Two of these beams carry the sliding deck of a simulator base, 200 a year. From the middle of the top face, with x outboard and y lengthwise, two 300 mm guide rails with M5 screws at 60 mm pitch hang 15 mm below that face at x = 15, y = ±500 mm; their blocks, 44 mm wide, stay in place while the beam slides 104 mm each way, and a frame lies 58 mm below the top. Ball units in that frame, 45 mm across at x = -40, y = ±500 mm, rise to 47 mm below the top. Cross ties lie flush on top, 100 mm wide with 8 mm tongues at y = ±314 mm and 30 mm wide with 5 mm tongues at ±596 mm; foot plates take M5 screws at x = 0 and 30, y = ±499 and ±547 mm, and tread plates at x = ±28, y = 0 and ±165 mm. A foot loads it with up to 1,500 N at y = ±523 mm, and a 100 kg person may step on its middle.

The person in the middle is the hard case: 981 N on a span of 1,000 mm between the blocks gives 245 N m. A flat bar 15 mm thick would suit the rails but sag too much, so I give it legs and have the section extruded in 6061: 100 mm wide, 15 mm on top, with 8 mm legs down to 35 mm. The full section then sees about 50 MPa and sags 2.5 mm.

The legs pass either side of the guide blocks, 5 mm clear on the outboard side, and end 23 mm above the frame below and 12 mm above its ball units.

Saw the beam to 1,300 mm, then mill the seats for the ties. The 8 mm seats leave 7 mm of top plate plus the legs. With the beam slid 90 mm and the person midway between the blocks, a seat's edge sees about 160 N m, or 58 MPa. A foot is harder on it: at the full 104 mm its 1,500 N stands 127 mm beyond the block and puts about 185 N m, or 66 MPa, on the seat's outer edge. 6061-T6 yields at 240 MPa, so the seats hold. Each wide tie gets four through bolts and a reamed 6 mm dowel hole against shear; two more holes clear the tips of its cap screws. The 15 mm top gives the rail, foot and tread screws full threads.

The part in CadQuery (millimetres):

```python
"""Deck beam."""

import cadquery as cq

BOTH = (-1, 1)
PIVOT_Y = 500  # middles of the guide rails, 1000 apart

RAIL_PITCH = 60  # HGR20 rail
SURGE_RAIL_L = 300
SURGE_RAIL_X = 400
BEAM_X, BEAM_W, BEAM_L, BEAM_T, BEAM_LEG, BEAM_H = 385, 100, 1300, 15, 8, 35
INNER_TIE_Y = 274
OUTER_TIE_Y = 596
INNER_TIE, OUTER_TIE = (100, 40, 8), (30, 0, 5)  # a tie's width, how far its middle lies from the cap screws toward the beam's end, and its lap's thickness
LAP_PLAY = 1
INNER_BOLT_YS = (296, 338)
OUTER_BOLT_X = 9
DOWEL_D = 6
INNER_PAIR = 28
OUTER_PAIR = 24
TREAD_SCREW_YS = (-165, 0, 165)
CUP_Y = 523
CUP_SCREW_XS = (385, 415)
CUP_SCREW_Y = 24
CLEAR = {6: 6.6}


def four(x, y):
    return [(i * x, j * y) for j in BOTH for i in BOTH]


def rail_holes(pitch, length):
    count = int((length - 20) // pitch) + 1
    return [(k - (count - 1) / 2) * pitch for k in range(count)]


INNER_LAP_SCREWS = four(INNER_PAIR, INNER_TIE_Y)
OUTER_LAP_SCREWS = four(OUTER_PAIR, OUTER_TIE_Y)
INNER_BOLTS = [p for y in INNER_BOLT_YS for p in four(INNER_PAIR, y)]
OUTER_BOLTS = four(OUTER_BOLT_X, OUTER_TIE_Y)
DOWELS = [(0, s * sum(INNER_BOLT_YS) / 2) for s in BOTH]
TREAD_SCREWS = [(s * INNER_PAIR, y) for s in BOTH for y in TREAD_SCREW_YS]
CUP_SCREWS = [(x - BEAM_X, j * (CUP_Y + s * CUP_SCREW_Y)) for x in CUP_SCREW_XS for s in BOTH for j in BOTH]


def drill(points, d):
    """Cutters for like holes through the beam's web."""
    return cq.Workplane("XY").pushPoints(points).circle(d / 2).extrude(-BEAM_T)


def make_deck_beam():
    """An extruded channel along y, top face at z = 0, +x outboard."""
    rails = [(SURGE_RAIL_X - BEAM_X, s * PIVOT_Y + y) for s in BOTH for y in rail_holes(RAIL_PITCH, SURGE_RAIL_L)]

    x, leg = BEAM_W / 2, BEAM_W / 2 - BEAM_LEG
    beam = (
        cq.Workplane("XZ")
        .polyline([
            (x, 0), (x, -BEAM_H), (leg, -BEAM_H), (leg, -BEAM_T),
            (-leg, -BEAM_T), (-leg, -BEAM_H), (-x, -BEAM_H), (-x, 0),
        ])
        .close()
        .extrude(BEAM_L / 2, both=True)
    )
    beam = beam.faces(cq.selectors.NearestToPointSelector((0, 0, -BEAM_T))).edges("|Y").fillet(3)
    beam = beam.faces("<Z").edges("|Y").fillet(1)

    for y, (width, offset, lap) in ((INNER_TIE_Y, INNER_TIE), (OUTER_TIE_Y, OUTER_TIE)):
        beam = beam.cut(
            cq.Workplane("XY")
            .pushPoints([(0, s * (y + offset)) for s in BOTH])
            .rect(BEAM_W, width + LAP_PLAY)
            .extrude(-lap)
        )

    return (
        beam
        .cut(drill(INNER_BOLTS + INNER_LAP_SCREWS, CLEAR[6]))
        .cut(drill(DOWELS, DOWEL_D))
        .cut(drill(OUTER_BOLTS, 5))
        .cut(drill(OUTER_LAP_SCREWS, 6))
        .cut(drill(TREAD_SCREWS + CUP_SCREWS + rails, 5))
    )


result = make_deck_beam()
```
